Please design the flat outer panel for the long side of the robot's cabinet. One panel should serve both sides, turned round, so 4,000 a year.

The opening is 352 wide and 702 high. Heights are from the panel's lower edge, depths inward from its outer face, widths from its middle. The floor plate's underside is 4 up, with M3 nuts 9.5 deep at ±100, reached from below. Under the panel a slot, at least 18 high, is open down to the base covers. Their lip lies below the nuts, so a driver gets there only with the covers off; with them on, it takes an L-shaped hex key through the slot. The roof plate's edge is 6 deep, 694 to 697 up. Above a 1 mm seam begins the top cap, whose 3 mm wall is hollow behind; it leans inward a little, so that 5 mm above its edge its inner face is 3.1 deep.

Frame parts stand 3.2 deep from 30 to 171.5 on one side of the middle, and 3.5 deep from 165 to 170 on the other. Between them there is at least 25 mm of free depth. People lean on it, and service staff must get it off with two screws and no visible fixings.

Large, flat and visible, with hooks and ribs behind: that is a moulding. It is ABS, 3 mm thick, so the frame parts stand 0.2 and 0.5 mm behind it and back it up when somebody leans on it.

The span between them has nothing behind, so two upright ribs, 12 mm deep, run there at ±20. Low 2 mm ribs stiffen the long edges, just outside the frame parts. Being symmetrical, one panel serves either side.

At the top two tongues, 40 wide and 6 high, go up behind the cap's wall with 0.2 mm of play at their tips. Short ribs below them stop 0.4 mm from the roof plate's edge. At the bottom two lugs reach under the floor plate and take M3 screws from below, out of sight. Their button heads take a 2 mm hex key. Between head and base cover there are 20 mm, but a screw 10 mm long sinks 4.5 mm before it leaves its nut, and 15.5 mm remain. The usual short leg of 16 to 18 mm would jam there, so for work with the covers on it is cut to 12 mm. With both screws out, the panel drops clear of the cap and comes away.

The lugs' holes lie across the mould's opening direction, so they are drilled afterwards in a jig.

The part in CadQuery (millimetres):

```python
"""Side panel."""

import cadquery as cq

LENGTH = 490
CORNER = 70
END = LENGTH / 2
WALL, RIB, DRAFT = 3, 1.8, 0.6  # mouldings
WRAP_Y = END - CORNER + 1  # front panel, doors and sill end here
SEAM = 1
SKIN_Z, SKIN_TOP = 242, 944
SKIN_H = SKIN_TOP - SKIN_Z
FLOOR_Z = 246
ROOF_Z, ROOF_T = 936, 3
CLEAR = {3: 3.4, 4: 4.5, 5: 5.5, 6: 6.6, 8: 9}
LUG_IN, LUG_OFF, LUG_T, LUG_W, TONGUE_H, ROOF_INSET = 9.5, 100, 2.4, 40, 6, 6
BOTH = (-1, 1)


def inside(offset=0):
    """A workplane on the wall's inner face: local y is up, and the normal points inwards."""
    return cq.Workplane(cq.Plane((-WALL - offset, 0, 0), (0, -1, 0), (-1, 0, 0)))


def ribs(y, z, width, height, depth):
    """A pair of drafted ribs that stand on the wall at -y and y."""
    return inside().pushPoints([(s * y, z) for s in BOTH]).rect(width, height).extrude(depth, taper=DRAFT)


def panel_fixings():
    """Behind an outer face at x = 0: two tongues go up behind the cap's skirt, and two lugs are screwed to the floor from below"""
    back = 0.4 - ROOF_INSET
    lugs = ribs(LUG_OFF, FLOOR_Z - SKIN_Z - LUG_T / 2, LUG_W, LUG_T, 11.5)
    screws = (
        cq.Workplane("XY")
        .pushPoints([(-LUG_IN, s * LUG_OFF) for s in BOTH])
        .circle(CLEAR[3] / 2)
        .extrude(5)
    )
    stops = ribs(LUG_OFF, ROOF_Z + ROOF_T / 2 - SKIN_Z, LUG_W, RIB, -back - WALL)  # against the roof's edge
    feet = (
        inside()
        .pushPoints([(s * LUG_OFF, SKIN_H - LUG_T / 2) for s in BOTH])
        .rect(LUG_W, LUG_T)
        .extrude(-back - WALL)
    )
    tongues = (
        inside(0.3)
        .pushPoints([(s * LUG_OFF, SKIN_H + TONGUE_H / 2) for s in BOTH])
        .rect(LUG_W, TONGUE_H)
        .extrude(-back - WALL - 0.3)
    )
    return lugs.cut(screws).union(stops).union(feet).union(tongues)


def make_side_panel():
    """Outer face at x = 0."""
    wide = 2 * (WRAP_Y - SEAM)
    return (
        cq.Workplane("XY")
        .box(WALL, wide, SKIN_H, centered=(False, True, False))
        .translate((-WALL, 0, 0))
        .union(ribs(20, SKIN_H / 2, RIB, SKIN_H - 60, 12))
        .union(ribs(wide / 2 - 2, SKIN_H / 2, RIB, SKIN_H - 34, 2))
        .union(panel_fixings())
    )


result = make_side_panel()
```
